An optical reflector rides on a moving table, and its holder needs a base 29 mm above the table's top. Datum: on the table top, under the centre of the holder's seat; x points away from the light source. Below, the table offers M4 threads at (-25.5, -6) and (24.5, -6). Above, the holder lies flat and takes four M3 screws, which reach 6 mm below it, at x -11.5 and 20.5, y ±16; it covers the whole area between x -45 and 35, y ±33. A leg of the holder comes down in front, with its back face at x = -35, and must not touch. Keep within x 40 and y ±45. Holder and reflector weigh about 0.4 kg and accelerate at up to 3 m/s², and the reflector must not shift. Make 20 a year.

The force is only about 0.4 x 3 = 1.2 N, but any movement here reads as a position error. So I use a plain solid block, 66 x 73 x 29 mm, milled from 6061-T6. It weighs about 0.37 kg. Pocketing would save some of that, at the price of stiffness and machine time.

The height is the given 29 mm, with both faces milled flat. The front face stops at x = -33 and leaves 2 mm to the holder's leg. The two M4 screws stand 50 mm apart. Their heads sit in 6 mm counterbores, because the holder lies over them; the foot therefore goes on first. The holder's four M3 holes are blind, 9 mm deep, and its screws engage two diameters of thread. On the near side the block runs 7 mm beyond the holder. The upright edges have 1.5 mm chamfers.

The part in CadQuery (millimetres):

```python
"""Holder foot."""

import cadquery as cq

BOTH = (-1, 1)

METRIC = {3: (0.5, 3.4, 6.2, 5.5, 2.5), 4: (0.7, 4.5, 8.2, 7, 3), 5: (0.8, 5.5, 10, 8.5, 4),
          6: (1, 6.6, 11, 10, 5), 8: (1.25, 9, 14, 13, 6)}
GRID = 25
TABLE_X, TABLE_Y = 328, 93
AXIS_Y = 99
FOOT_X = 391
FOOT_L = 66
FOOT_H = 29
FOOT_LEDGE = 7
HOLDER_W = 66
HOLDER_GRID = 32
FOOT_HOLES = [(TABLE_X + i * GRID - FOOT_X, TABLE_Y - AXIS_Y) for i in (1.5, 3.5)]
HOLDER_HOLES = [(4.5 + s * HOLDER_GRID / 2, t * HOLDER_GRID / 2) for s in BOTH for t in BOTH]

foot = (
    cq.Workplane("XY")
    .center(0, -FOOT_LEDGE / 2)
    .rect(FOOT_L, HOLDER_W + FOOT_LEDGE)
    .extrude(FOOT_H)
    .edges("|Z")
    .chamfer(1.5)
    .faces(">Z")
    .workplane(origin=(0, 0, FOOT_H))
    .pushPoints(FOOT_HOLES)
    .cboreHole(METRIC[4][1], METRIC[4][2], 6)
    .faces(">Z")
    .workplane(origin=(0, 0, FOOT_H))
    .pushPoints(HOLDER_HOLES)
    .hole(3, 9)
)

result = foot
```
